Design the piece that holds a brushless motor in the printed nylon pod at the end of a drone's arm. The nylon gets warm and creeps, so the preload of the motor's screws must not rest on it.

- Motor: base 27 mm across, four M3 threads in crossed pairs 16 and 19 mm apart. Shaft end and clip reach 2 mm below the base and are 7 mm across.
- The base has four 7 mm wide notches, midway between the threads, that start 7 mm from the axis. Cooling air rises through them from the pod, which lets it in by 57 mm² of slots, and the three 2 mm leads leave by one.
- Pod: a round seat of 28.4 mm with a ledge of 26 mm bore. Two flat pads face each other across the seat, 26 mm apart, 10.6 mm long and 4.7 mm high from the ledge.
- Each pad has a hole for a 2 x 8 mm spring pin, square to it, 2.5 mm above the ledge.
- Loads: 13 N upward, 0.22 N m about the axis.
- The motor must come out again for repair.
- 600 a year.

To keep the preload off the nylon, the screws clamp the motor to an aluminium disc, metal on metal, and the disc is held in the pod without any clamping. It is 28 mm across and 5 mm thick, which puts the pins' hole at mid-height and keeps the motor's base 0.3 mm clear of the pads.

Two flats, 26 mm apart, key it between the pads. Peak torque presses there with about 20 N at each pad's end. The spring pins carry the 13 N of lift in shear.

A 9 mm hole clears the shaft and its clip. Two notches, 7 mm wide, line up with two of the motor's four for air and leads. The other two stay shut, since notches there would take away the pins' seat. Over the ledge's bore the open pair leaves 2 x 38.8 - 9.4 = 68 mm² beside the leads, more than the pod's slots, so the disc does not choke the air.

The pins' hole runs right across. It is 2 H12 (2.0 to 2.1 mm), which a 2 mm slotted spring pin is made for. In a tighter hole, even one of 1.95 mm, the slot may close and the pin jam where it must be driven on for repair. From flat to centre hole there are 8.5 mm, so an 8 mm pin driven on inward clears the pad and frees the disc. The blank is turned on a stub; notches, flats and holes are milled and drilled.

The part in CadQuery (millimetres):

```python
"""Motor mount."""

import math
import cadquery as cq

SPRING_FIT = 2  # hole for a slotted spring pin of 2, made to H12: 2.0 to 2.1
MOUNT_D = 28
MOUNT_FLATS = 26
MOUNT_T = 5
MOUNT_HOLE = 9
MOUNT_NOTCH = 7
NOTCH_AT, NOTCH_ROUND = 7, 2.2  # way of the motor's leads and its air through mount and base
MOTOR_HOLES = [(8, 45), (9.5, 135), (8, 225), (9.5, 315)]  # radius, angle: the standard 16 x 19 cross of M3
CLEAR_M3 = 3.4


def polar(radius, angle):
    return radius * math.cos(math.radians(angle)), radius * math.sin(math.radians(angle))


notches = (
    cq.Workplane("XY")
    .pushPoints([(NOTCH_AT + MOUNT_D / 2, 0), (-NOTCH_AT - MOUNT_D / 2, 0)])
    .box(MOUNT_D, MOUNT_NOTCH, MOUNT_T, centered=(True, True, False))
    .edges("|Z")
    .fillet(NOTCH_ROUND)
)

# driven on into this hole, the pins let the motor out
pin_hole = (
    cq.Workplane("XZ", origin=(0, 0, MOUNT_T / 2))
    .circle(SPRING_FIT / 2)
    .extrude(MOUNT_D / 2, both=True)
)

mount = (
    cq.Workplane("XY")
    .circle(MOUNT_D / 2)
    .extrude(MOUNT_T)
    .faces("<Z")
    .chamfer(0.3)
    .intersect(cq.Workplane("XY").box(2 * MOUNT_D, MOUNT_FLATS, MOUNT_T, centered=(True, True, False)))
    .cut(notches)
    .faces(">Z")
    .workplane(origin=(0, 0, MOUNT_T))
    .hole(MOUNT_HOLE)
    .pushPoints([polar(*hole) for hole in MOTOR_HOLES])
    .hole(CLEAR_M3)
    .cut(pin_hole)
)

result = mount
```
